The pointer of a pressure gauge needs a hub that grips its shaft, yet can be pulled off and set again whenever a workshop corrects the zero. Heights are from the dial's front face, toward the window.

- Shaft: 1:20 taper, from 2.46 mm diameter at −1.8 mm to 2.25 mm at its end, +2.5 mm
- Movement plate: front face at −2.0 mm
- Dial: 7 mm hole, through which the hub may reach
- Pointer: aluminium, 0.5 mm thick, hole 5.1 mm, back at +4.3 mm; joined to the hub for good
- Glass: at +7.4 mm
- Torque: up to 0.3 N mm from a hairspring, plus the jerk of pump pulses
- Pulled and tapped on again every year or two
- Dry, −40 to +60 °C
- 20,000 a year

Any angle must be possible and nothing may slip, so the hub grips by the taper alone. At 1:20 each side leans 1.4°, far below the friction angle of brass on metal. It locks with a tap and comes free with a puller.

The bore must open at 2.42 mm, the shaft's size 1 mm below the dial's face, so that the hub's mouth rests there with 3.5 mm of shaft inside. The model draws it at 2.4 mm, which would stop the hub 0.4 mm too high, with only 3.1 mm of shaft inside; the bore has to be opened to 2.42 mm before the hub is made. The shaft's taper runs on for 0.8 mm below the mouth and the bore's for 0.8 mm past the shaft's end. Repeated tapping can therefore drive the hub deeper without bottoming.

It is turned from brass, with the taper bored on the axis of the pointer's seat. The neck is 4 mm thick, which leaves 1.5 mm all round in the dial's hole. An 8 mm head lies in front of the pointer. Behind it, a shoulder is upset to 6.2 mm and fills the hole, so the joint has no play. The head ends 1.4 mm below the glass. A 1.3 mm hole runs through it.

The model, in OpenSCAD:

```openscad
// Pointer hub. z = 0 is its mouth, 1 mm below the dial's face, and z rises toward the window.
// POINTER_Z and HUB_Z count from the back of the case, 36 mm behind the dial's face.

$fn = 96;

TAPER = 1 / 20;
TAPER_L = 4.3;
TAPER_D = 2.4;  // at the hub's mouth; drawn 0.02 tight
POINTER_Z = 40.3;
POINTER_T = 0.5;
HUB_HEAD = [8, 1.2];
HUB_VENT_D = 1.3;
HUB_Z = 35;
HUB_D = 5;
HUB_BEAD = [6.2, 0.5];
HUB_NECK_D = 4;
HUB_DRILL = [2.1, 5];
HUB = [[HUB_NECK_D, POINTER_Z - HUB_BEAD[1] - HUB_Z], HUB_BEAD, [HUB_D, POINTER_T], HUB_HEAD];
LEAD = 0.2;  // chamfer on turned ends
eps = 0.01;

// Height at which step n begins.
function step_z(steps, n) = n == 0 ? 0 : step_z(steps, n - 1) + steps[n - 1][1];

// A round piece of [diameter, length] steps from z = 0 upward; both ends are chamfered by lead.
module stepped(steps, lead) {
    last = len(steps) - 1;
    r_bottom = steps[0][0] / 2;
    r_top = steps[last][0] / 2;
    height = step_z(steps, last + 1);
    rotate_extrude()
        polygon(concat(
            [[0, 0], [r_bottom - lead, 0], [r_bottom, lead]],
            [for (i = [0 : last - 1], p = [
                [steps[i][0] / 2, step_z(steps, i + 1)],
                [steps[i + 1][0] / 2, step_z(steps, i + 1)]
            ]) p],
            [[r_top, height - lead], [r_top - lead, height], [0, height]]
        ));
}

difference() {
    stepped(HUB, LEAD);
    translate([0, 0, -eps])
        cylinder(h = TAPER_L + eps, r1 = (TAPER_D + TAPER * eps) / 2, r2 = (TAPER_D - TAPER * TAPER_L) / 2);
    translate([0, 0, -eps])
        cylinder(h = HUB_DRILL[1] + eps, d = HUB_DRILL[0]);
    translate([0, 0, -eps])
        cylinder(h = step_z(HUB, len(HUB)) + 2 * eps, d = HUB_VENT_D);
}
```
